Each of a motor's twelve stator teeth is wound with 61 turns of wire, 1.48 mm over its enamel. At both ends of the tooth a piece is needed to carry the wire round the steel edge and hold the coil in shape.

Heights are from the core's end face, radii from the motor's axis:
- tooth 15 mm wide, straight from radius 45 to 72.5; next tooth 30° away;
- slot liners 0.5 mm thick stand 3.5 high against its sides;
- the end turns rise to 10.5 near the bore and 13.5 near the rim;
- the core has a 2.6 mm hole at radius 75.5;
- at the rear a connection plate, 2 mm thick, lies at height 17, with a 2.1 mm hole at radius 73.7;
- the rotor, 84 mm diameter, turns inside;
- winding pull, then class F heat, 155 °C.

Yearly quantity: 144,000.

The part must insulate, stay stiff under the wire's pull and bear 155 °C, so it is moulded in PPS with 40% glass. One shape serves both ends, and so one tool; the front ones simply don't use the plate's pin.

A saddle as wide as the tooth stands 6 mm high, with its top corners rounded to 2 mm. The wire bends over these and crosses the 11 mm between them straight. The saddle is hollow from the core's side, which leaves walls of about 1.8 mm and avoids sinks.

The inner wall is 10 mm high, enough to stop the end turns at the bore, and begins at 43.2 mm radius, 1.2 clear of the rotor. The outer wall is 17 high: it holds the taller turns and also carries the connection plate. A 2.4 mm peg sits in the core's hole, and a 1.8 mm pin locates the plate.

The part in CadQuery (millimetres):

```python
"""End cap."""

import cadquery as cq

DRAFT = 1
CORE_DRAFT = 2
TOOTH_W = 15
TOOTH_TIP = 45
TOOTH_ROOT = 72.5
PEG_R = 75.5
PEG_D = 2.4
PEG_H = 3
LINER_T = 0.5
LINER_OVER = 3.5
COIL_OVER, COIL_FLAT = LINER_OVER, 11  # the bends begin where the liner ends, and the wire crosses the end cap straight
END_CAP_WALL, END_CAP_LIP, END_CAP_INNER_H, END_CAP_OUTER_H = 1.8, 2.5, 10, 17
END_CAP_PIN_R, END_CAP_PIN_D = TOOTH_ROOT + 1.2, 1.8
CARRIER_T = 2

r, wall, corner = TOOTH_W / 2, END_CAP_WALL, (TOOTH_W - COIL_FLAT) / 2
top = COIL_OVER + corner + LINER_T

# the saddle that the wire bends over; the liners lie against its sides
part = (
    cq.Workplane("YZ", origin=(TOOTH_TIP - 1, 0, 0))
    .polyline([(-r, 0), (r, 0), (r - 0.1, top), (0.1 - r, top)])
    .close()
    .extrude(TOOTH_ROOT - TOOTH_TIP + 2)
    .edges("|X and >Z")
    .fillet(corner)
)
for x0, x1, y, h in (
    (TOOTH_TIP - wall, TOOTH_TIP, r + END_CAP_LIP, END_CAP_INNER_H),
    (TOOTH_ROOT, TOOTH_ROOT + 2.4, 17, END_CAP_OUTER_H),
):
    part = part.union(cq.Workplane("XY").moveTo((x0 + x1) / 2, 0).rect(x1 - x0, 2 * y).extrude(h, taper=0.7))

x0, x1 = TOOTH_ROOT + 1, PEG_R + 2
part = part.union(cq.Workplane("XY").moveTo((x0 + x1) / 2, 0).rect(x1 - x0, 6).extrude(wall, taper=DRAFT))

hollow = cq.Sketch().rect(TOOTH_ROOT - TOOTH_TIP - 0.6, 2 * (r - wall)).vertices().fillet(1)
part = part.cut(
    cq.Workplane("XY", origin=((TOOTH_TIP + TOOTH_ROOT) / 2, 0, 0))
    .placeSketch(hollow)
    .extrude(top - wall, taper=CORE_DRAFT)
)

# a peg into the core, and a pin for the connection plate
peg = cq.Solid.makeCone(PEG_D / 2 - 0.1, PEG_D / 2, PEG_H, pnt=cq.Vector(PEG_R, 0, -PEG_H))
pin = cq.Solid.makeCone(
    END_CAP_PIN_D / 2, END_CAP_PIN_D / 2 - 0.1, CARRIER_T - 0.2, pnt=cq.Vector(END_CAP_PIN_R, 0, END_CAP_OUTER_H)
)

result = part.union(cq.Workplane(obj=peg)).union(cq.Workplane(obj=pin))
```
